Needed: 36,000 sliding plungers a year for a vacuum nozzle that sets parts on circuit boards. Zero is the lower end of the return spring, with the plunger fully out; heights in mm, plus upwards.

- Guide: honed 3.2 bore from +5.1 to +23.5. The fit must seal 80 kPa unaided.
- Fixed dowel: 1.505 across the bore at +18.2. It must stop the plunger at both ends of a 3 mm rise and limit turning to 0.3 degree each way.
- Spring: 4.66 inside, 5.3 outside, 1.2 to 1.5 N. It needs centring.
- Rubber pad, changed by hand: top at 0, sealing face at -3.6. It has a 5.3 x 1.3 recess at each end and a 3.4 bore, 1.0 long, between them.

Air passes up the middle, with at least 1 mm² free beside the dowel. The pad may push up with 10 N, and no metal may reach the sealing face. Flux and alcohol occur; oil isn't allowed.

One tube has to guide, seal, key and carry air. I turn it from 420 stainless, mill the slots, harden it and grind the stem and slots.

The stem is 3.17 mm, 0.03 mm under its guide. A 2.4 mm bore leaves 1.16 mm² beside the dowel. The slots start more than 9 mm above the guide's lower end, and that closed length is the seal.

Two opposed slots, 1.515 mm wide, allow 0.005 / 1.39 rad, or 0.21 degree each way. They end in 90 degree vees, which centre on the dowel and remove that play at both stops. The 0.55 mm corner radii are smaller than the dowel's, so it seats on the flanks.

At the foot, a 4.5 mm spigot centres the spring on a 5.3 mm seat that fills the pad's upper recess. The 3.8 mm neck stretches the pad's bore by 12%, and a 4.4 mm barb holds it. The barb's 3.3 mm tip enters the bore freely. The steel ends 0.5 mm short of the sealing face.

The part in FreeCAD (millimetres):

```python
"""Plunger. Origin on the spring seat."""

import math

import FreeCAD as App
import Part
from FreeCAD import Vector

COLLAR_H = 5.5
KNURL_H = 5.2
LAND_H = 1.2
BORE_D = 3.2  # honed guide
EDGE, CORNER_R = 0.15, 0.25
PIN_DROP = 2.4
PIN_D = 1.505
PAD_H = 3.6
RECESS_D, RECESS_H = 5.3, 1.3  # alike at both ends, so that the pad works either way up
PLAY = 0.03  # running fit and gap seal: a ground stem in the honed H6 bore
AIRWAY_D = 2.4  # leaves 1.2 mm2 open beside the pin
SPIGOT_D, SPIGOT_H = 4.5, 0.5  # centres the spring's end coil on the steel seat
NECK_D = 3.8
BARB_D, BARB_TIP_D, BARB_H, BARB_LAND = 4.4, 3.3, 0.8, 0.1  # the tip enters the unstretched lip
STEM_H, STROKE, SLOT_R = 20.6, 3, 0.55
SLOT_PLAY = 0.01  # flanks ground to the pin hold the pad's angle to 0.2 degree each way
SPRING_H = 8.7
SHOULDER = COLLAR_H + KNURL_H + LAND_H
STEP_Z = PAD_H + SPRING_H + SHOULDER
PIN_Z = STEP_Z - PIN_DROP
STEM_D = BORE_D - PLAY
SLOT_L, SLOT_W = STROKE + math.sqrt(2) * PIN_D, PIN_D + SLOT_PLAY
SLOT_MID = PIN_Z - PAD_H - STROKE / 2
SEAT_D, SEAT_H = RECESS_D, RECESS_H  # the spring seat fills the upper recess
NECK_H = PAD_H - 2 * RECESS_H
FOOT_H = SEAT_H + NECK_H + BARB_H


def rim(part, d, z):
    """The circular edge of diameter d at height z."""
    circles = [e for e in part.Edges if isinstance(e.Curve, Part.Circle)]
    return [e for e in circles if abs(2 * e.Curve.Radius - d) + abs(e.Curve.Center.z - z) < 0.001]


def slot_corners(width):
    """A slot that ends in two square vees: (across, along), anticlockwise."""
    flank = (SLOT_L - width) / 2
    half = [(width / 2, flank), (0, SLOT_L / 2), (-width / 2, flank)]
    return half + [(-across, -along) for across, along in half]


# Foot: spring seat, neck and barb
profile = [
    (0, -FOOT_H),
    (BARB_TIP_D / 2, -FOOT_H),
    (BARB_D / 2, -SEAT_H - NECK_H - BARB_LAND),
    (BARB_D / 2, -SEAT_H - NECK_H),
    (NECK_D / 2, -SEAT_H - NECK_H),
    (NECK_D / 2, -SEAT_H),
    (SEAT_D / 2, -SEAT_H),
    (SEAT_D / 2, 0),
    (0, 0),
]
points = [Vector(x, 0, z) for x, z in profile]
foot = Part.Face(Part.makePolygon(points + points[:1]))
foot = foot.revolve(Vector(0, 0, 0), Vector(0, 0, 1), 360)

# Spigot, stem and airway
spigot = Part.makeCylinder(SPIGOT_D / 2, SPIGOT_H)
stem = Part.makeCylinder(STEM_D / 2, STEM_H)
plunger = foot.fuse(spigot).fuse(stem).removeSplitter()
plunger = plunger.makeChamfer(EDGE, rim(plunger, STEM_D, STEM_H) + rim(plunger, SPIGOT_D, SPIGOT_H))
plunger = plunger.makeFillet(CORNER_R, rim(plunger, STEM_D, SPIGOT_H))
plunger = plunger.cut(Part.makeCylinder(AIRWAY_D / 2, FOOT_H + STEM_H, Vector(0, 0, -FOOT_H)))

# Slots: their flanks turn the pad; their vees stop the stroke and seat on the pin without play
points = [Vector(-STEM_D, across, SLOT_MID + along) for across, along in slot_corners(SLOT_W)]
slot = Part.Face(Part.makePolygon(points + points[:1])).extrude(Vector(2 * STEM_D, 0, 0))
slot = slot.makeFillet(SLOT_R, [e for e in slot.Edges if e.BoundBox.XLength > STEM_D])
plunger = plunger.cut(slot)

result = plunger
Part.show(result)
```
